- Closes the opening through which a road crew changes the battery of an outdoor warning figure.
- Opening in the flat rear wall: 300 x 200 mm, corner radius 10; its centre is the datum, x across, z up.
- Eight M5 studs stand out of the wall at x = ±160 with z = -110, 0 and 110, and at x = 0 with z = ±110.
- A sponge seal lies between, and 2 mm spacers on the studs stop it from being crushed.
- Room on the wall: x within ±190 and z within ±130, clear of fuse holders, a socket and the lid.
- Load: the seal's pressure and a knock in handling.
- Rain, sun and road dirt. Made 400 times a year.

A flat plate is enough, because the spacers take the nuts' force and the sponge only pushes back lightly. It is laser-cut from 1.2 mm DC01 steel and powder coated, with no folds and no tools.

It measures 340 x 240 mm, so it laps the opening by 20 mm all round. The studs then fall in the middle of the lap, 10 mm from the edge, with seal on both sides of them. No two neighbouring studs are more than 160 mm apart, which keeps the thin sheet flat on its seal.

The holes are 6 mm on M5 studs. The 0.5 mm of play all round takes up the error of eight studs, so the plate drops on without force. The corners have a 10 mm radius, safe for hands.

The model, in build123d:

```python
"""Hatch, drawn flat: x runs across, y up from the ground and z toward the wall. The opening's centre, the brief's datum, lies at y = 145."""

from build123d import *

SHEET = 1.2
HATCH_W = 300
HATCH_H = 200
HATCH_Z = 145
HATCH_LAP = 20
HATCH_STUDS = [(s * (HATCH_W + HATCH_LAP) / 2, HATCH_Z + u * (HATCH_H + HATCH_LAP) / 2) for s in (-1, 0, 1) for u in (-1, 0, 1) if s or u]


def pin(d, start, way, length):
    """A round bar, or the room of a hole."""
    return Solid.make_cylinder(d / 2, length, Plane(origin=tuple(start), z_dir=way))


def bore(plane, spots, d, depth=10):
    """Holes of d through a sheet that lies in plane."""
    add([pin(d, plane.from_local_coords((*spot, -depth / 2)), plane.z_dir, depth) for spot in spots], mode=Mode.SUBTRACT)


with BuildPart() as p:
    with BuildSketch(), Locations((0, HATCH_Z)):
        RectangleRounded(HATCH_W + 2 * HATCH_LAP, HATCH_H + 2 * HATCH_LAP, 10)
    extrude(amount=SHEET)
    bore(Plane.XY, HATCH_STUDS, 6)

result = p.part
```
